One wall across a truck's body carries its controls and its tiller. Datum: x from the front panel, y from centre, z from the floor.

- Side walls at y ±332, ±3 in all, with shims of about 2 each side. M6 screws enter at x 408, z 425, 500 and 575.
- A tiller shelf lies on top at z 652, with 6 mm ribs behind the wall at y ±57 to ±63. Pull: 400 N at z 1166.
- Knees, 6 mm thick and 25 wide, are welded in ahead of the wall's upper corners at 45°, from y ±280, z 648 to y ±326, z 602.
- The deck rests on top too, on 5 mm feet at x 400, y 0 and ±200. Its notches for the stop buttons reach back to x 408 and begin at y ±288.
- M4 screws, as centre (y, z) and half pitches. Behind: (-155, 505) 70, 69; (-275, 540) 28, 0; (-275, 440) 28, 36; (-155, 406) 60, 0; (150, 535) 70, 39; (272, 505) 30, 59. In front: (150, 444) 50, 38.
- Circuit board behind, M3: (150, 432) 65, 37.
- Cable inserts 200 × 40 at y ±180, z 612; tiller leads pass at y ±30, z 550 to 595.
- 200 a year.

Many screw points and one real load suggest a folded sheet. It is 4 mm S235, laser-cut and bent; 4 mm is enough to tap M4 and M3 directly, so the controls need no nuts.

The web stands at x 436 to 440. Wings fold forward on both sides, with outer faces at y ±330, which leaves the shims their 2 mm. Pressed-in nuts take the M6 screws, since nobody can reach behind the wings. The tiller's pull makes 400 N × 666 mm = 266 N m about the middle screws, or 0.9 kN on each outer one.

The top folds forward, with 40 mm of flat as a seat for the tiller shelf, from x 410, and for the deck's feet ahead of it. This fold ends at y ±284, 4 mm short of the deck's notches. The bottom folds rearward as a stiffening lip.

Two windows take the cable inserts. A central opening, y ±38, passes the tiller's leads. Between it and each window a 42 mm strip remains, where the ribs stand and bring their load down. The ribs reach down to z 387, so the pull puts 400 N × 779 / 265 = 1.2 kN into the top fold, 0.6 kN a side. Beside a window's outer end the web is only 34 mm wide, and on a lever of 44 mm it would bend at about 285 MPa, more than S235 bears. The knees carry this load from the top fold to the wings, and mustn't be left out.

The part in FreeCAD (millimetres):

```python
"""Bulkhead."""

import math
import FreeCAD as App
import Part
from FreeCAD import Vector

SIDES = (1, -1)
CLINCH = {4: (5.4, 7.9, 2), 5: (6.4, 8.7, 2), 6: (8.7, 11, 4)}  # self-clinching nuts: hole, body, height


def grid(us, vs):
    return [(u, v) for u in us for v in vs]


BODY_W = 340
SKIN_T = 2
SIDE_T = 6
SIDE_OUT = BODY_W - SKIN_T
SIDE_IN = SIDE_OUT - SIDE_T
SHIM = 2  # the bulkhead goes on free, and shims of 0.5 to 3.5 a side take up the welded width of +-3
BULK_X, BULK_T, BULK_Z, BULK_WING = 436, 4, (375, 652), (400, 606)
BULK_SIDE = SIDE_IN - SHIM
BULK_SCREWS = grid((408,), (425, 500, 575))
BULK_WINDOW = (80, 280, 592, 632)
BULK_LIP = 392
UNITS = {  # centre y and z, width, height, depth
    "Traction controller": (-155, 505, 150, 150, 50), "Main contactor": (-275, 540, 66, 64, 52), "Fuse block": (-275, 440, 66, 84, 48),
    "Logic converter": (-155, 406, 130, 36, 34), "Navigation computer": (150, 535, 150, 90, 50), "Steering drive": (272, 505, 70, 130, 40)}
FRONT_UNITS = {"Safety controller": (150, 444, 110, 88, 60)}
BOARD_AT = (150, 432)
BOARD_W = 140
BOARD_H = 84
BOARD_HOLES = grid((5 - BOARD_W / 2, BOARD_W / 2 - 5), (5 - BOARD_H / 2, BOARD_H / 2 - 5))
NOTCH_Y = 288


def on_web(points):
    return [Vector(BULK_X, y, z) for y, z in points]


def window(y0, y1, z0, z1, r):
    """A cutter through the web with rounded corners."""
    box = Part.makeBox(BULK_T, y1 - y0, z1 - z0, Vector(BULK_X, y0, z0))
    return box.makeFillet(r, [e for e in box.Edges if e.BoundBox.XLength > BULK_T / 2])


def holes(starts, way, depth, d):
    return [Part.makeCylinder(d / 2, depth, p, way) for p in starts]


def flange(a, b, way, t, r, length):
    """A square-ended flange, bent square off the web's edge a-b, to the left of a-b, towards +x or -x (way 1 or -1); length is its flat part."""
    a, b = on_web((a, b))
    up = Vector(1, 0, 0)
    fold = up * way
    out = up.cross(b - a).normalize()
    inner, outer = (a + up * t, a) if way > 0 else (a, a + up * t)
    centre = inner + fold * r
    middle = (out - fold) * math.sqrt(0.5)
    inner_end, outer_end = centre + out * r, centre + out * (r + t)
    inner_tip, outer_tip = inner_end + fold * length, outer_end + fold * length
    section = Part.Wire([
        Part.Arc(inner, centre + middle * r, inner_end).toShape(),
        Part.LineSegment(inner_end, inner_tip).toShape(),
        Part.LineSegment(inner_tip, outer_tip).toShape(),
        Part.LineSegment(outer_tip, outer_end).toShape(),
        Part.Arc(outer_end, centre + middle * (r + t), outer).toShape(),
        Part.LineSegment(outer, inner).toShape()])
    return Part.Face(section).extrude(b - a)


def unit_holes(name):
    _, _, w, h, _ = {**UNITS, **FRONT_UNITS}[name]
    return grid((5 - w / 2, w / 2 - 5), (6 - h / 2, h / 2 - 6) if h > 70 else (0,))


UNIT_SCREWS, FRONT_UNIT_SCREWS = ([(y + u, z + v) for name, (y, z, *_) in units.items() for u, v in unit_holes(name)] for units in (UNITS, FRONT_UNITS))
BOARD_SCREWS = [(BOARD_AT[0] + u, BOARD_AT[1] + v) for u, v in BOARD_HOLES]

t, lip = BULK_T, NOTCH_Y - 4
side, low, top, (z0, z1) = BULK_SIDE - 2 * t, BULK_Z[0] + 2 * t, BULK_Z[1] - 2 * t, BULK_WING
half = [(side - 8, low), (side - 8, z0), (side, z0), (side, z1), (side - 8, z1), (side - 8, z1 + 20), (lip + 16, top - 4), (lip, top)]
outline = on_web(half + [(-y, z) for y, z in half[::-1]])
web = Part.Face(Part.makePolygon(outline + outline[:1])).extrude(Vector(t, 0, 0))

bulkhead = web.multiFuse([
    flange((side, z1), (side, z0), -1, t, t, 38),
    flange((-side, z0), (-side, z1), -1, t, t, 38),
    flange((-lip, top), (lip, top), -1, t, t, BULK_X - t - BULK_LIP),
    flange((side - 8, low), (8 - side, low), 1, t, t, 20)]).removeSplitter()

cutters = []
for s in SIDES:
    cutters += holes([Vector(x, s * BULK_SIDE, z) for x, z in BULK_SCREWS], Vector(0, -s, 0), t, CLINCH[6][0])
    y0, y1 = sorted((s * BULK_WINDOW[0], s * BULK_WINDOW[1]))
    cutters.append(window(y0, y1, *BULK_WINDOW[2:], 12))
cutters.append(window(-38, 38, 545, BULK_WINDOW[3], 12))
cutters += holes(on_web(UNIT_SCREWS + FRONT_UNIT_SCREWS), Vector(1, 0, 0), t, 4)
cutters += holes(on_web(BOARD_SCREWS), Vector(1, 0, 0), t, 3)

result = bulkhead.cut(cutters).removeSplitter()
Part.show(result)
```
